Design the duct that surrounds one fan of a small racing hovercraft and carries its motor. The fan turns clockwise seen from the inlet. The same piece must stand in the deck for lift or in a holder for thrust. Heights are from its exit plane, plus toward the inlet. The motor is 6 mm across and 15 long, front face at +4.8, with leads at its rear; the propeller is 31 mm, its tips between +6 and +8. The deck lies from +2 to +3, with a 33.4 mm hole and a 1.6 mm notch centred 16.9 from the axis. The floor is at −14. The holder's sleeve starts at 0: bore 7.45 mm at its mouth, narrowing by 0.55° a side, a keyway 1.3 wide and 2.5 deep, and an inner groove from −3.3 to −5.7. The fan pulls with about 0.1 N, the motor runs hot, and walls get hit. Owners swap it without glue. 2,000 a year.

PP bends before it cracks and lets thin clips spring, and 2,000 a year pays for a mould. The ring has a 32 mm throat, 0.5 mm outside the propeller's radius, a 0.75 mm wall and a bell mouth out to a 38 mm lip. The tips turn above the throat, in the bell mouth, so their own gap grows from 0.7 mm at +6 to 1.8 mm at +8 and leaks some pressure. Three vanes, 3 mm wide and 0.7 thick, lie at 45° along the swirl and carry the socket.

The motor's bore is 5.91 ±0.04 mm, so it is 0.05 to 0.13 mm tight, over the 2.9 mm that has no draft. A ledge stops the can's rear end. The socket is open on one side there for the leads, and the mould's halves shut on each other along that window, so no slide is needed.

For the deck, ribs and side stops rest on top, the middle rib enters the notch, and two barbs snap 0.3 mm under the edge. For the holder, the socket has a key against turning and a catch 0.35 mm proud.

CAD program (FreeCAD, mm):

```python
"""Duct CW. Smooth bell-mouthed ring, three thin vanes and the motor's socket; the ribbed side is +y."""

import math
import FreeCAD as App
import Part
from FreeCAD import Vector

DECK_T = 1
LEAD_IN = 0.3
MOTOR_D, MOTOR_L = 6, 15
DUCT_BORE_R = 16
DUCT_WALL = 0.75
DUCT_R = DUCT_BORE_R + DUCT_WALL
DUCT_H = 9
LIP_R = 19
LIP_LAND = 0.6
FLARE_Z = 5
SEAT_Z = 3  # a lift duct sinks so far below the deck's top
CLIP_OUT, CLIP_ARC = 0.25, 12  # on each side a stop on the deck and a barb under it keep a lift duct in against the fan's pull
CLIP_CREST, CLIP_PLAY = 0.3, 0.15
CLIP_SLOPE = 20  # of the barb's back, off square, so that it strips from the mould
SPOKES = 3
SPOKE_CANT = 45  # the spokes are vanes that meet the propeller's swirl edge on
SPOKE_ROOT, SPOKE_TIP = 3.2, DUCT_BORE_R + DUCT_WALL / 2
SPOKE_CHORD, SPOKE_T = 3, 0.7
SPOKE_ROWS = [(2.4, 2.4, 1.3), (5.4, 2.2, SPOKE_T), (SPOKE_TIP, 1.4, SPOKE_T)]  # distance from the axis, height of the vane's middle, thickness; the root blends into the socket
RIB_W, RIB_OUT, RIB_STEP = 0.9, 0.7, 27
STUB_ARC, STUB_OUT, STUB_H = 66, 0.2, 1.2
SOCKET_R = 3.8
SOCKET_TOP = 3.8
MOTOR_GRIP = 0.09  # alone keeps a hot motor in against its fan's pull; a thumb pushes a worn one out
GRIP_BAND = 2.9  # the one length of the motor's bore that has no draft
MOTOR_Z = 4.8  # the can's front face
LEDGE_Z = MOTOR_Z - MOTOR_L
LEDGE_R = 2.3
WINDOW_Z = -7.5
WINDOW_Y = -0.3
WINDOW_DRAFT = 5  # the mould's halves shut on each other along the window's edge
STIRRUP_Z = -12.7
STIRRUP_T = 1
PIP_D, PIP_H = 1.4, 0.25
SOCKET_KEY = (0.9, 0.6, 2.5)  # wide, proud, long
KEY_TOP = 1.8  # the key runs up into the vane above it, and so leaves no undercut
THRUST_TURN = 7  # the key stands so far off the first spoke, and so sets a thrust duct's inboard vane higher than its outboard one
CATCH_OUT, CATCH_L, CATCH_ARC, CATCH_Z = 0.35, 2, 45, -3.5  # inside the holder's sleeve, it keeps a thrust duct against the fan's pull
CATCH_CREST = 0.4
DRAFT, SEAT_DRAFT = 1, 0.55

ORIGIN, UP = Vector(0, 0, 0), Vector(0, 0, 1)


def lean(height, angle=DRAFT):
    return height * math.tan(math.radians(angle))


def motor_bore():
    """Corners (r, z) of the socket's inside, from its floor to its mouth."""
    bore, floor, band = (MOTOR_D - MOTOR_GRIP) / 2, STIRRUP_Z + STIRRUP_T, WINDOW_Z + GRIP_BAND
    mouth = bore + lean(SOCKET_TOP - LEAD_IN - band, SEAT_DRAFT)
    return [(0, floor), (LEDGE_R - lean(LEDGE_Z - floor), floor), (LEDGE_R, LEDGE_Z), (bore - lean(WINDOW_Z - LEDGE_Z, SEAT_DRAFT), LEDGE_Z), (bore, WINDOW_Z), (bore, band),
            (mouth, SOCKET_TOP - LEAD_IN), (mouth + LEAD_IN / 2, SOCKET_TOP)]


def catch(play=0):
    """Corners (r, z) of the socket's catch, grown by play: a ramp from the tail's side, and a square back."""
    r = SOCKET_R + lean(CATCH_Z, SEAT_DRAFT)
    back, toe, crest = CATCH_Z + play, CATCH_Z - CATCH_L - play, r + CATCH_OUT + play / 2
    return [(r - 0.4, back), (r - 0.4, toe), (r - 0.1, toe), (crest, CATCH_Z - CATCH_CREST - play), (crest, back)]


def deck_clip():
    """Corners (r, z) of a duct's stop, which runs out in the flare, and of its barb, which has a ramp from the exit's side."""
    root, crest, top = DUCT_R - DUCT_WALL / 3, DUCT_R + CLIP_OUT, DUCT_H - 2
    back = SEAT_Z - DECK_T - CLIP_PLAY
    edge = back - lean(CLIP_OUT, CLIP_SLOPE)
    stop = [(root, SEAT_Z), (crest, SEAT_Z), (crest + lean(top - SEAT_Z), top), (DUCT_R, top)]
    barb = [(root, LEAD_IN), (DUCT_R, LEAD_IN), (crest, edge - CLIP_CREST), (crest, edge), (DUCT_R, back), (root, back)]
    return stop, barb


def spoke_section(x, z, thick):
    """Section, at x, of the vane that points along +x, under a clockwise propeller."""
    cant = math.radians(90 - SPOKE_CANT)
    along = Vector(0, math.cos(cant), math.sin(cant))
    across = Vector(0, -math.sin(cant), math.cos(cant)) * (thick / 2)
    middle = Vector(x, 0, z)
    low = middle - along * ((SPOKE_CHORD - thick) / 2)
    high = middle + along * ((SPOKE_CHORD - thick) / 2)
    return Part.Wire([
        Part.LineSegment(low - across, high - across).toShape(),
        Part.Arc(high - across, middle + along * (SPOKE_CHORD / 2), high + across).toShape(),
        Part.LineSegment(high + across, low + across).toShape(),
        Part.Arc(low + across, middle - along * (SPOKE_CHORD / 2), low - across).toShape(),
    ])


def lead_window():
    """Corners (y, z) of the socket's window for the motor's leads."""
    below = STIRRUP_Z - 1
    return [(WINDOW_Y, WINDOW_Z), (-2 * SOCKET_R, WINDOW_Z), (-2 * SOCKET_R, below), (WINDOW_Y + lean(WINDOW_Z - below, WINDOW_DRAFT), below)]


def polygon(points):
    """Closed wire through the points."""
    return Part.makePolygon(points + points[:1])


def turn(face, start, arc=360):
    """Solid that a face in the XZ plane sweeps about the z axis, from the angle start."""
    return face.rotated(ORIGIN, UP, start).revolve(ORIGIN, UP, arc)


def turn_corners(corners, start, arc=360):
    return turn(Part.Face(polygon([Vector(r, 0, z) for r, z in corners])), start, arc)


def tangent_arc(before, start, end):
    """Arc from start to end that carries on the line from before to start."""
    chord = end - start
    along = Vector(chord).normalize()
    toward = (start - before).normalize() + along
    return Part.Arc(start, start + toward * (chord.Length / 2 / toward.dot(along)), end).toShape()


# ring
throat = [Vector(DUCT_BORE_R, 0, 0), Vector(DUCT_BORE_R + lean(FLARE_Z), 0, FLARE_Z)]
waist = [Vector(DUCT_R, 0, SEAT_Z), Vector(DUCT_R + lean(FLARE_Z - SEAT_Z, 2 * DRAFT), 0, FLARE_Z)]
lip = [Vector(LIP_R - LIP_LAND / 2, 0, DUCT_H), Vector(LIP_R, 0, DUCT_H), Vector(LIP_R, 0, DUCT_H - LIP_LAND)]
foot_edge = [waist[0], Vector(DUCT_R, 0, LEAD_IN), Vector(DUCT_R - 0.15, 0, 0), throat[0]]
edges = [Part.makeLine(*throat), tangent_arc(throat[0], throat[1], lip[0])]
edges += Part.makePolygon(lip).Edges
edges += [tangent_arc(waist[0], waist[1], lip[2]), Part.makeLine(*waist)]
edges += Part.makePolygon(foot_edge).Edges
ring = turn(Part.Face(Part.Wire(edges)), 90)  # the seam lies under the middle rib

# stub under the lip
parts = [turn_corners([(LIP_R - 1.5, DUCT_H - STUB_H), (LIP_R + STUB_OUT, DUCT_H - STUB_H), (LIP_R + STUB_OUT, DUCT_H), (LIP_R - 0.1, DUCT_H)], 90 - STUB_ARC / 2, STUB_ARC)]

for angle, foot in ((0, SEAT_Z - DECK_T), (-RIB_STEP, SEAT_Z), (RIB_STEP, SEAT_Z)):  # the middle rib keys into the deck, the others stop on it
    sections = []
    for z, inner, outer, wide in ((foot, DUCT_R - 0.5, DUCT_R + RIB_OUT, RIB_W), (DUCT_H - STUB_H + 0.1, DUCT_R + 0.5, LIP_R - 0.3, RIB_W + 2 * lean(DUCT_H - foot))):
        sections.append(polygon([Vector(-wide / 2, inner, z), Vector(wide / 2, inner, z), Vector(wide / 2, outer, z), Vector(-wide / 2, outer, z)]))
    parts.append(Part.makeLoft(sections, True, True).rotated(ORIGIN, UP, angle))

for angle in (0, 180):  # clips for the deck's edge
    for corners in deck_clip():
        parts.append(turn_corners(corners, angle - CLIP_ARC / 2, CLIP_ARC))

vane = Part.makeLoft([spoke_section(*row) for row in SPOKE_ROWS], True, True)
for k in range(SPOKES):
    parts.append(vane.rotated(ORIGIN, UP, 90 + k * 360 / SPOKES))

duct = ring.fuse(parts).cut(Part.makeCylinder(SPOKE_ROOT, DUCT_H))

# socket
tail = SOCKET_R + lean(STIRRUP_Z, SEAT_DRAFT)
socket = turn_corners([(0, STIRRUP_Z), (tail - 2 * LEAD_IN, STIRRUP_Z), (tail, STIRRUP_Z + 2 * LEAD_IN), (SOCKET_R, 0), (SOCKET_R - lean(SOCKET_TOP, SEAT_DRAFT), SOCKET_TOP)] + motor_bore()[::-1], -90)  # the seam lies on the window's side
window = Part.Face(polygon([Vector(-2 * SOCKET_R, y, z) for y, z in lead_window()])).extrude(Vector(4 * SOCKET_R, 0, 0))
socket = socket.cut(window)

socket_catch = turn_corners(catch(), -90 - CATCH_ARC / 2, CATCH_ARC)

# key that clocks and stops the duct in a motor holder
key = Part.makeBox(SOCKET_KEY[0], 2 * SOCKET_KEY[1], KEY_TOP + SOCKET_KEY[2], Vector(-SOCKET_KEY[0] / 2, SOCKET_R - SOCKET_KEY[1], -SOCKET_KEY[2]))
key = key.rotated(ORIGIN, UP, -THRUST_TURN)

pip = Part.makeCone(PIP_D / 2 - PIP_H, PIP_D / 2, PIP_H, Vector(0, SOCKET_R / 2, STIRRUP_Z - PIP_H))

result = duct.fuse([socket, socket_catch, key, pip]).removeSplitter()
Part.show(result)
```
